Design the roof plate over the water compartment of a tracked fire vehicle, ten a year.

Datum: middle of its front edge, x across, y aft. It butts against the next roof plate at y = 0, ends at the stern at y = 1,950, and meets the sloping sides at x = ±1,165.

The water tank must lift straight out. It is 1,500 mm wide, its body runs from y = 630 to 1,590, and its feet from 545 to 1,675. Batteries with a plan of 225 × 515 mm, the longer side along y, come up ahead of the tank while it is in place. Pipework behind it must be reached as far aft as y = 1,850.

A removable cover laps the opening by 40 mm all round. Fuel filler pipes come up at x = ±960, y = 525 and 1,425, in grommets for 72 mm holes in 8 mm plate. People walk on the roof.

One opening serves tank, batteries and pipework: 1,600 mm wide, from y = 80 to 1,870. The tank passes with 50 mm at each side. Ahead of it 550 mm stays free for the 515 mm battery. Corners of 40 mm radius avoid a sharp notch.

What remains is a frame: 80 mm strips at front and rear, backed by welded neighbours, and 365 mm strips at the sides with the four filler holes. It is laser-cut from S355, and the grommets set 8 mm.

A person of 1 kN at the edge of a side strip bends it as a cantilever. Spread over about 700 mm, that is 6 × 1,000 × 365 / (700 × 8²) = 49 MPa.

Twelve M8 holes are tapped in the plate 20 mm outside the opening, in the middle of the cover's lap. The cover then comes off from above, with no nuts to hold below.

CAD program (build123d, mm):

```python
"""Rear roof. The brief's datum, the middle of the front edge, lies at y = 1150 here; the plate's underside is at z = 0."""

from math import acos, sin, tan
from build123d import *

PLATE = 8
SHELF_Z = 1070
ROOF_Z = 1600
SHELF_X = 1420
ROOF_X = 1165
STERN_Y = 3100
REAR_SEAM_Y = 1150
TANK_LID = (0, 2125, 1600, 1790)
COVER_LAP = 40
FUEL_X = 890
FUEL_YS = (1675, 2575)
FUEL_NECK = (70, 0)
NECK_PORT = 72
X, Y, Z = Vector(1, 0, 0), Vector(0, 1, 0), Vector(0, 0, 1)
CUT = Mode.SUBTRACT


def grid(width, length, nx=2, ny=2, centre=(0, 0)):
    """Points round the rim of a rectangle."""
    return [(centre[0] + width * (i / (nx - 1) - 0.5), centre[1] + length * (j / (ny - 1) - 0.5))
            for i in range(nx) for j in range(ny) if i in (0, nx - 1) or j in (0, ny - 1)]


def rounded_path(points, closed=False):
    """Lines through (point, radius) corners, with an arc at each corner that has a radius."""
    corners = []
    for k, (p, radius) in enumerate(points):
        if not radius:
            corners.append((p,))
            continue
        back, on = (points[k - 1][0] - p).normalized(), (points[(k + 1) % len(points)][0] - p).normalized()
        half = acos(back.dot(on)) / 2
        corners.append((p + back * (radius / tan(half)), p + (back + on).normalized() * (radius / sin(half) - radius), p + on * (radius / tan(half))))
    edges = []
    for k, corner in enumerate(corners):
        if len(corner) == 3:
            edges.append(Edge.make_three_point_arc(*corner))
        if closed or k + 1 < len(corners):
            edges.append(Edge.make_line(corner[-1], corners[(k + 1) % len(corners)][0]))
    return Wire(edges)


def outline(*points, on=Plane.XY):
    """A face from corners (x, y) or (x, y, corner radius)."""
    area = sum(a[0] * b[1] - a[1] * b[0] for a, b in zip(points, points[1:] + points[:1]))
    corners = [(on.from_local_coords(p[:2]), p[2] if len(p) > 2 else 0) for p in points[::1 if area > 0 else -1]]
    return Face(rounded_path(corners, closed=True))


def circles(diameter, points):
    """Round holes in the sketch at hand."""
    with Locations(*points):
        Circle(diameter / 2, mode=CUT)


def window(width, height, radius, centre=(0, 0), mode=CUT):
    with Locations(centre):
        RectangleRounded(width, height, radius, mode=mode)


def through(a, b, c):
    a, b, c = Vector(a), Vector(b), Vector(c)
    return Plane(a, b - a, (b - a).cross(c - a))


def at_y(y):
    return Plane((0, y, 0), X, -Y)


def flip(v):
    return Vector(-v.X, v.Y, v.Z)


def opposite(plane):
    return Plane(flip(plane.origin), -flip(plane.x_dir), flip(plane.z_dir))


def meet(*planes):
    (a, b, c), (p, q, r) = [pl.z_dir for pl in planes], [pl.z_dir.dot(pl.origin) for pl in planes]
    return (b.cross(c) * p + c.cross(a) * q + a.cross(b) * r) / a.dot(b.cross(c))


ROOF = Plane((0, 0, ROOF_Z), X, Z)
STERN = Plane((0, STERN_Y, 0), -X, Y)
UPPER_SIDE = through((SHELF_X, 0, SHELF_Z), (SHELF_X, 1, SHELF_Z), (ROOF_X, 0, ROOF_Z))


def bounded(plane, *edges):
    """The plate that lies in a plane between its neighbours, in the plane's own coordinates."""
    corners = [plane.to_local_coords(meet(plane, a, b)) for a, b in zip(edges, edges[1:] + edges[:1])]
    return outline(*[(c.X, c.Y) for c in corners])


def cover_bolts(opening):
    x, y, width, length = opening
    return grid(width + COVER_LAP, length + COVER_LAP, 4, 4, (x, y))


FUEL_FILLERS = [(side * (FUEL_X + FUEL_NECK[0]), y) for side in (1, -1) for y in FUEL_YS]
front = at_y(REAR_SEAM_Y)
rear = STERN
opening = TANK_LID
fillers = FUEL_FILLERS

with BuildPart() as part:
    with BuildSketch():
        add(bounded(ROOF, front, UPPER_SIDE, rear, opposite(UPPER_SIDE)))
        window(*opening[2:], 40, opening[:2])
        circles(8, cover_bolts(opening))
        circles(NECK_PORT, fillers)
    extrude(amount=PLATE)

result = part.part
```
